In our robot's lifter a servo horn drives a pair of arms, and this piece connects the two. Its pivots are 40 mm apart.

At the arm end it turns on a 5.4 mm journal, 1.2 mm long, between an arm and a 6.35 mm shoulder. At the horn end it turns on a 4 mm bush, also 1.2 mm long, under a screw head 5.4 mm across. It needs a little end float at both. With the servo stalled it carries 146 N, pushing as the arms rise and pulling if they are driven down against something.

Between its pivots it passes through a slot in the robot's lid, 5.3 mm wide, and must not touch the sides. There is no lubrication. We build 600 robots a year.

The short journals leave room only for thin sheet: 0.91 mm in 1.2 mm gives 0.29 mm of float. So the material has to be stiff, and I use 304 stainless, laser-cut and tumbled to take off the burr.

Pushing is the danger for a thin strip. Even if it were only 6.2 mm wide all along, it would buckle at π² × 193,000 × 0.39/40² = 460 N, three times the load.

The holes are 5.6 and 4.2 mm, 0.2 mm over their journals, and both are small enough for shoulder and screw head to keep the link on. The ends are sized round them, and the link is flat all along, so it passes the slot freely. The big end is 10.4 mm across and leaves 2.4 mm of metal round its hole. The small one is 6.2 mm and leaves 1 mm of metal on each side: 146/(2 × 0.91) = 80 MPa in a pull, well below yield. Straight tangents join the two.

The model, in build123d:

```python
"""Link."""

import math
from build123d import *

LINK_L, LINK_T, LINK_BIG_D, LINK_SMALL_D = 40, 0.91, 10.4, 6.2
LINK_BUSH_D = 4
BAR_JOURNAL_D = 5.4  # at the arm end, x = 0: its shoulder and the arm keep the link over the slot
JOINT_PLAY = 0.2


def sin(angle):
    return math.sin(math.radians(angle))


def cos(angle):
    return math.cos(math.radians(angle))


UP = (0, 0, 1)


def tapered(length, big, small):
    """Two round ends joined by their tangents."""
    lean = math.degrees(math.asin((big - small) / 2 / length))
    a, b = Vector(sin(lean), cos(lean)) * big / 2, Vector(length, 0) + Vector(sin(lean), cos(lean)) * small / 2
    with BuildSketch() as shape:
        with BuildLine():
            Line(a, b)
            ThreePointArc(b, (length + small / 2, 0), (b.X, -b.Y))
            Line((b.X, -b.Y), (a.X, -a.Y))
            ThreePointArc((a.X, -a.Y), (-big / 2, 0), a)
        make_face()
    return shape.sketch


with BuildPart() as link:
    extrude(tapered(LINK_L, LINK_BIG_D, LINK_SMALL_D), LINK_T, dir=UP)
    Hole((BAR_JOURNAL_D + JOINT_PLAY) / 2)
    with Locations((LINK_L, 0)):
        Hole((LINK_BUSH_D + JOINT_PLAY) / 2)

result = link.part
```
